Joining a robot's shoulder to its elbow, this link bolts at both ends to reducer outputs on its inner side. Datum: the shoulder axis, with z along the link, x across it and the reducer faces as base plane. At z = 0 the output has a 210 mm pilot and fifteen M14 threads in three clusters, at radii of 58 and 89 mm; at z = 800 mm, a 170 mm pilot and fifteen M12 threads at 47 and 70 mm. Each output also takes a 10 mm dowel, at (52, -72) and (60, 764), and lets old grease out through a drain, at (-54, -6) and (-39, 778). A 30 mm cable bundle passes inside between 104 × 80 mm plates at z = 270 and 420. A stop block with a 36 mm spigot sits at (-60, 178), and a 32 mm stop pin, 54 mm deep, at (-75, 684). Peak loads are 3,920 N m at the shoulder, 2,500 N m at the elbow and 2,000 N m of twist. Keep it light. Indoors, dusty; 300 a year.

Twist decides the section, so the link is a closed box that the cables run through. It is 252 mm wide at the shoulder, 216 mm at the elbow and about 120 mm deep, with walls near 9 mm. Between the openings, 2,000 N m gives 2,000,000 ÷ (2 × 25,000 mm² × 9 mm) = 4.4 MPa. The open recess at the elbow is the weak place. I estimate 43 MPa there, still to be tested.

A356 in temper T6 keeps it light, and sand casting suits 300 a year. It takes three cores: a long one, which hangs in the cable hatches, and one in each recess, because the recesses widen under the outer skin.

Recesses from the outer side let the screws reach the reducers through 27 mm of metal, with hardened washers under their heads. A cross wall closes the box behind each recess. The stop block and pin have bosses of their own. Both reducer seats are cut in one set-up, so the two axes stay parallel.

CAD program (FreeCAD, mm):

```python
"""Lower arm. The shoulder axis is x = z = 0; the reducer faces lie at y = -141, and the link's depth runs from there toward -y."""

import math
import FreeCAD as App
import Part
from FreeCAD import Vector

WAYS = {"+Y": Vector(0, 1, 0), "-Y": Vector(0, -1, 0), "-X": Vector(-1, 0, 0)}
PITCH = {12: 1.75}
TAP_DRILL = {8: 6.8, 12: 10.2}
CLEAR = {12: 13.5, 14: 15.5}
DRILL_POINT = 140


def polar(radius, angle, centre=(0, 0)):
    return centre[0] + radius * math.cos(math.radians(angle)), centre[1] + radius * math.sin(math.radians(angle))


def corners(width, height, centre=(0, 0)):
    return [(centre[0] + i * width / 2, centre[1] + j * height / 2) for i, j in ((1, 1), (-1, 1), (-1, -1), (1, -1))]


def spot(axis, at, centre=(0, 0)):
    """The point at `at` on the x or y axis; centre holds the other two coordinates in the order x, y, z."""
    u, v = centre[:2]
    return Vector(at, u, v) if axis[-1] == "X" else Vector(u, at, v)


def outline(axis, at, *points):
    """A closed outline across an axis, through (u, v) or (u, v, corner radius)."""
    places = [spot(axis, at, p) for p in points]
    turns = []
    for k, p in enumerate(points):
        here = places[k]
        if len(p) == 3:
            back = (places[k - 1] - here).normalize()
            ahead = (places[(k + 1) % len(places)] - here).normalize()
            half = back.getAngle(ahead) / 2
            reach = p[2] / math.tan(half)
            middle = here + (back + ahead).normalize() * (p[2] / math.sin(half) - p[2])
            turns.append((here + back * reach, middle, here + ahead * reach))
        else:
            turns.append((here,))
    edges = []
    for turn, following in zip(turns, turns[1:] + turns[:1]):
        if len(turn) == 3:
            edges.append(Part.Arc(*turn).toShape())
        edges.append(Part.LineSegment(turn[-1], following[0]).toShape())
    return Part.Face(Part.Wire(edges))


def hull(y, *circles):
    """The outline that a cord takes round circles (x, z, radius), listed anticlockwise."""
    following = [*circles[1:], circles[0]]
    leaves = [math.degrees(math.atan2(b[1] - a[1], b[0] - a[0]) - math.acos((a[2] - b[2]) / math.dist(a[:2], b[:2]))) for a, b in zip(circles, following)]
    edges = []
    for k, (a, b) in enumerate(zip(circles, following)):
        sweep = (leaves[k] - leaves[k - 1]) % 360
        start, middle, end = [spot("Y", y, polar(a[2], leaves[k - 1] + sweep * part, a)) for part in (0, 0.5, 1)]
        edges.append(Part.Arc(start, middle, end).toShape())
        edges.append(Part.LineSegment(end, spot("Y", y, polar(b[2], leaves[k], b))).toShape())
    return Part.Wire(edges)


def hull_prism(circles, start, end, draft=0):
    """Extrudes a hull along y; with draft it narrows toward the end."""
    if not draft:
        return Part.Face(hull(start, *circles)).extrude(Vector(0, end - start, 0))
    shrink = abs(end - start) * math.tan(math.radians(draft))
    narrowed = [(x, z, r - shrink) for x, z, r in circles]
    return Part.makeLoft([hull(start, *circles), hull(end, *narrowed)], True, True)


def border(faces):
    """The edges round a patch of faces."""
    return [e for face in faces for e in face.Edges if sum(any(e.isSame(o) for o in other.Edges) for other in faces) == 1]


def pad(d, centre):
    """A round pad on the inner face."""
    height = ARM_PAD - ARM_INNER
    return Part.makeCone(d / 2, d / 2 - height * math.tan(math.radians(10)), height, spot("Y", ARM_INNER, centre), Vector(0, 1, 0))


def raised(solid):
    """A pad or boss of a casting, its edges rounded at the end."""
    return solid.makeFillet(CAST_EDGE, [e for e in solid.Edges if e.BoundBox.YMin > ARM_PAD - 0.1])


def spun(axis, at, centre, *section):
    """Revolves a half section, points (radius, place on the axis), about an axis."""
    solid = outline("Y", 0, *section).revolve(Vector(0, 0, 0), Vector(0, 0, 1), 360)
    solid.Placement = App.Placement(spot(axis, at, centre), App.Rotation(Vector(0, 0, 1), WAYS[axis]))
    return solid


def drill(axis, at, points, d, depth, through=False, sink=(0, 0), angle=DRILL_POINT, core=None):
    """Like holes in the face that looks along `axis`. sink: a counterbore's diameter and depth; core: a tap drill's diameter and depth."""
    wall = [(sink[0] / 2, 0), (sink[0] / 2, -sink[1]), (d / 2, -sink[1])] if sink[0] else [(d / 2, 0)]
    wall.append((d / 2, -depth))
    if core:
        wall += [(core[0] / 2, -depth), (core[0] / 2, -core[1])]
    radius, bottom = wall[-1]
    if not through:
        bottom -= radius / math.tan(math.radians(angle / 2))
    return [spun(axis, at, p, (0, 0), *wall, (0, bottom)) for p in points]


def tapped(axis, at, points, size, depth, through=False):
    core = None if through else (TAP_DRILL[size], depth + 3 * PITCH[size])
    return drill(axis, at, points, size, depth, through, core=core)


def cleared(axis, at, points, size, depth, sink=(0, 0)):
    return drill(axis, at, points, CLEAR[size], depth, True, sink)


def bore(at, floor, d, centre, lead=0.5):
    """A machined round seat from the face at `at` down to `floor`, with a lead-in."""
    r, depth = d / 2, at - floor
    mouth = [(r + lead, 0), (r, -lead)] if lead else [(r, 0)]
    return spun("+Y", at, centre, (0, 0), *mouth, (r, -depth), (0, -depth))


def notch(at, depth, start, end, width=3):
    """A slot in the face at `at`. Run out over an edge, it is half of a joint's zero mark: at zero a gauge blade goes into both halves."""
    return hull_prism([(*start, width / 2), (*end, width / 2)], at, at - depth)


DRAFT = 1
DOWEL_GRIP = 0.03  # a pressed dowel's hole is reamed this much under
SEAL_DEPTH = 2.3
CAST_EDGE = 1.5
ARM, LEAN = 800, 24
CARRIER = -141  # y of the faces that carry the lower arm


class Cycloid:
    """A two-stage cycloidal reducer of the RV-E kind."""

    def __init__(self, carrier_d, clusters, cluster_screw, module):
        self.carrier_d = carrier_d
        self.clusters = clusters  # inner and outer radius of the carrier's screws, and the angle of the first cluster
        self.cluster_screw = cluster_screw
        self.module = module

    @property
    def carrier_holes(self):
        inner, outer, first = self.clusters
        return [polar(r, first + 120 * k + a) for k in range(3) for r, a in ((inner, -21), (inner, 21), (outer, -31), (outer, 0), (outer, 31))]

    @property
    def dowel(self):
        return [polar(self.clusters[1], self.clusters[2] + 300)]

    @property
    def crank_angles(self):
        return [self.clusters[2] + 60 + 120 * k for k in range(3)]

    @property
    def crank_r(self):
        return self.module * (SUN_TEETH + CRANK_TEETH) / 2

    @property
    def drain(self):
        return [polar(self.crank_r, self.crank_angles[1])]


SUN_TEETH = 18
CRANK_TEETH = 54
J2_UNIT = Cycloid(210, (58, 89, 30), 14, 1.5)
J3_UNIT = Cycloid(170, (47, 70, 53), 12, 1.25)
DRAIN_RING = 10
J2_STOP_R = 166
J2_STOPS = (-35, 233)
J2_BUFFER_ANGLE = 38
ARM_INNER, ARM_PAD, RECESS_FLOOR, SPOT_FACE = -139, -136, -169.5, 1.5
ARM_BOW = [(-135, -200), (85, -259, 500), (735, -259, 500), (920, -212)]  # (z, y, radius) of the outer face
HUB_R, WINDOW_R = (126, 108), (112, 92)
ARM_EDGE, ARM_WALL = 28, 9
HATCHES, HATCH_D, HATCH_PLATE, HATCH_HOLES = (270, 420), 60, (104, 80, 2), corners(86, 62)
CROSS_WALLS = (WINDOW_R[0] + ARM_WALL, ARM - WINDOW_R[1] - ARM_WALL)  # they close the box behind each window
ARM_EARTH, ARM_DRAIN_Y = (-76, HATCHES[0] - 25), -155
CARRIER_WASHERS = {14: (28, 15, 2.5), 12: (24, 13, 2.5)}  # ISO 7089, 300 HV
BLOCK_OUTLINE = [(0, 0, 13), (100, 0, 13), (100, 22, 13), (28, 22, 13)]
BLOCK_SCREWS = [(28, 22), (100, 11)]
BLOCK_SPIGOT = (36, 10)
BLOCK_SPIGOT_AT = (62, 11)
PIN_SHANK = (32, 48)
PIN_SINK = 6
PIN_GROOVE = (28, 15, 25)
PIN_SCREW = (8, 20)
PIN_ANGLE, PIN_PAD, PIN_BOSS = -33, 44, 56
J3_STOP_R = 138
J3_ZERO = -19


def about(centre, points):
    return [(centre[0] + u, centre[1] + v) for u, v in points]


def on_arm(points, z):
    """A pattern that is given upright, seen from the leaning arm at z along it."""
    return [polar(math.hypot(u, v), math.degrees(math.atan2(v, u)) - LEAN, (0, z)) for u, v in points]


def by_toe(points):
    """Places on the stop block, seen from the arm."""
    return [(*polar(u, J2_BUFFER_ANGLE, polar(J2_STOP_R + v, 90 + J2_BUFFER_ANGLE)), *more) for u, v, *more in points]


def arm_side(z):
    """Half the arm's width."""
    return HUB_R[0] + (HUB_R[1] - HUB_R[0]) * max(z, 0) / ARM


PIN_AT = polar(J3_STOP_R, PIN_ANGLE - 90, (0, ARM))
ARM_ENDS = ((J2_UNIT, 0), (J3_UNIT, ARM))
ARM_DRAINS = [on_arm(unit.drain, z)[0] for unit, z in ARM_ENDS]
PIN_FLOOR = ARM_PAD - PIN_SINK - PIN_SHANK[1]
PIN_SCREW_AT = (PIN_FLOOR + sum(PIN_GROOVE[1:]) / 2, PIN_AT[1])


def block_pad(grow):
    return [(x, z, r + grow) for x, z, r in by_toe(BLOCK_OUTLINE)]


def bowed(plan, inset, start):
    """The arm between its flat inner face and its bowed outer one."""
    beam = hull_prism(plan, start, -280, DRAFT)
    bow = [(y + inset, z, *(r - inset for r in radius)) for z, y, *radius in ARM_BOW]
    side = outline("X", -200, *bow, (0, bow[-1][1]), (0, bow[0][1]))
    beam = beam.common(side.extrude(Vector(400, 0, 0)))
    outer = [face for face in beam.Faces if face.BoundBox.YMax < start - 10]
    return beam.makeFillet(ARM_EDGE - inset, border(outer))


def arm_body():
    body = bowed([(0, 0, HUB_R[0]), (0, ARM, HUB_R[1])], 0, ARM_INNER)
    body = body.makeFillet(5, [e for e in body.Edges if e.BoundBox.YMin > ARM_INNER - 0.1])
    for r, z in zip(WINDOW_R, (0, ARM)):
        body = body.cut(spun("+Y", 0, (0, z), (0, RECESS_FLOOR), (r - 3, RECESS_FLOOR, 4), (r + 0.5, -275), (0, -275)))
        # the window's mouth in the outer face
        mouth = [e for e in body.Edges if e.BoundBox.YMax < -190 and all(abs(math.hypot(p.x, p.z - z) - r) < 2.5 for p in e.discretize(5))]
        body = body.makeFillet(CAST_EDGE, mouth)
    pads = [pad(unit.carrier_d + 20, (0, z)) for unit, z in ARM_ENDS]
    pads += [raised(pad(PIN_PAD, PIN_AT)), raised(pad(28, ARM_EARTH))]
    pads.append(raised(hull_prism(block_pad(2), ARM_INNER, ARM_PAD, 10)))
    for z in HATCHES:
        plate = [(*p, 10) for p in corners(HATCH_PLATE[0] + 4 - 20, HATCH_PLATE[1] + 4 - 20, (0, z))]
        pads.append(raised(hull_prism(plate, ARM_INNER, ARM_PAD, 10)))
    return body.multiFuse(pads).removeSplitter()


def arm_room():
    """Between the cross walls of the hubs' recesses lies a closed box that the harness runs through."""
    floor, thin = RECESS_FLOOR, ARM_INNER - ARM_WALL
    room = bowed([(0, 50, HUB_R[0] - ARM_WALL - 1), (0, ARM - 45, HUB_R[1] - ARM_WALL + 1)], ARM_WALL, thin)
    for z, way in ((0, 1), (ARM, -1)):
        step = outline("X", -150, (0, z - 150 * way), (floor, z - 150 * way), (floor, z + 125 * way), (thin + 2, z + 205 * way), (0, z + 205 * way))
        room = room.cut(step.extrude(Vector(300, 0, 0)))
    for z in CROSS_WALLS:
        room = room.cut(Part.makeBox(300, ARM_INNER + 280, ARM_WALL, Vector(-150, -280, z - ARM_WALL / 2)))
    boss_x, boss_z = PIN_AT[0] + PIN_BOSS / 2, PIN_AT[1] - PIN_BOSS / 2
    boss = outline("Y", thin, (-150, boss_z), (boss_x, boss_z, PIN_BOSS / 2), (boss_x, CROSS_WALLS[1]), (-150, CROSS_WALLS[1]))
    room = room.cut(boss.extrude(Vector(0, PIN_FLOOR - ARM_WALL - thin, 0)))
    room = room.cut(hull_prism(block_pad(2), thin, floor - 6))
    hatches = [Part.makeCylinder(HATCH_D / 2, ARM_PAD - thin + 1, Vector(0, thin - 1, z), Vector(0, 1, 0)) for z in HATCHES]
    return room.multiFuse(hatches).removeSplitter()


bores = [bore(ARM_PAD, CARRIER, unit.carrier_d, (0, z)) for unit, z in ARM_ENDS]
bores.append(bore(ARM_PAD, ARM_PAD - BLOCK_SPIGOT[1] - 1, BLOCK_SPIGOT[0], by_toe([BLOCK_SPIGOT_AT])[0]))
bores.append(bore(ARM_PAD, PIN_FLOOR, PIN_SHANK[0], PIN_AT))
# the counterbores for the O-rings round the grease drains
drain_seats = [bore(CARRIER, CARRIER - SEAL_DEPTH, DRAIN_RING + 7, p, 0) for p in ARM_DRAINS]

holes = []
for unit, z in ARM_ENDS:
    # carrier screws, fixture seats and dowels
    washer = (CARRIER_WASHERS[unit.cluster_screw][0] + 0.5, SPOT_FACE)
    holes += cleared("-Y", RECESS_FLOOR, on_arm(unit.carrier_holes, z), unit.cluster_screw, CARRIER - RECESS_FLOOR, washer)
    holes += drill("+Y", CARRIER, on_arm(unit.carrier_holes[3::5], z), 22, 5, angle=118)
    holes += drill("+Y", CARRIER, on_arm(unit.dowel, z), 10 - DOWEL_GRIP, CARRIER - RECESS_FLOOR, True)
# hatch screws and earth screw
holes += tapped("+Y", ARM_PAD, [p for z in HATCHES for p in about((0, z), HATCH_HOLES)], 5, 12, True)
holes += tapped("+Y", ARM_PAD, [ARM_EARTH], 5, 12, True)
# stop block screws and stop pin screw
holes += tapped("+Y", ARM_PAD, by_toe(BLOCK_SCREWS), 12, 26)
holes += tapped("-X", -arm_side(PIN_AT[1]), [PIN_SCREW_AT], PIN_SCREW[0], arm_side(PIN_AT[1]) + PIN_AT[0] - PIN_GROOVE[0] / 2, True)
# drains, each with its passage and a tapped grease outlet
holes += drill("+Y", CARRIER, ARM_DRAINS, TAP_DRILL[8], CARRIER - ARM_DRAIN_Y + 4)
for x, z in ARM_DRAINS:
    holes += drill("-X", -arm_side(z), [(ARM_DRAIN_Y, z)], TAP_DRILL[8], arm_side(z) + x - 1)
    holes += tapped("-X", -arm_side(z), [(ARM_DRAIN_Y, z)], 8, 12, True)

zeros = [notch(ARM_PAD, 10, polar(r - 7, angle, (0, z)), polar(r + 12, angle, (0, z))) for r, angle, z in zip(HUB_R, (J2_STOPS[0], J3_ZERO), (0, ARM))]

arm = arm_body().cut(arm_room())
arm = arm.cut(bores).cut(drain_seats)
arm = arm.cut(holes)
arm = arm.cut(zeros)

result = arm.removeSplitter()
Part.show(result)
```
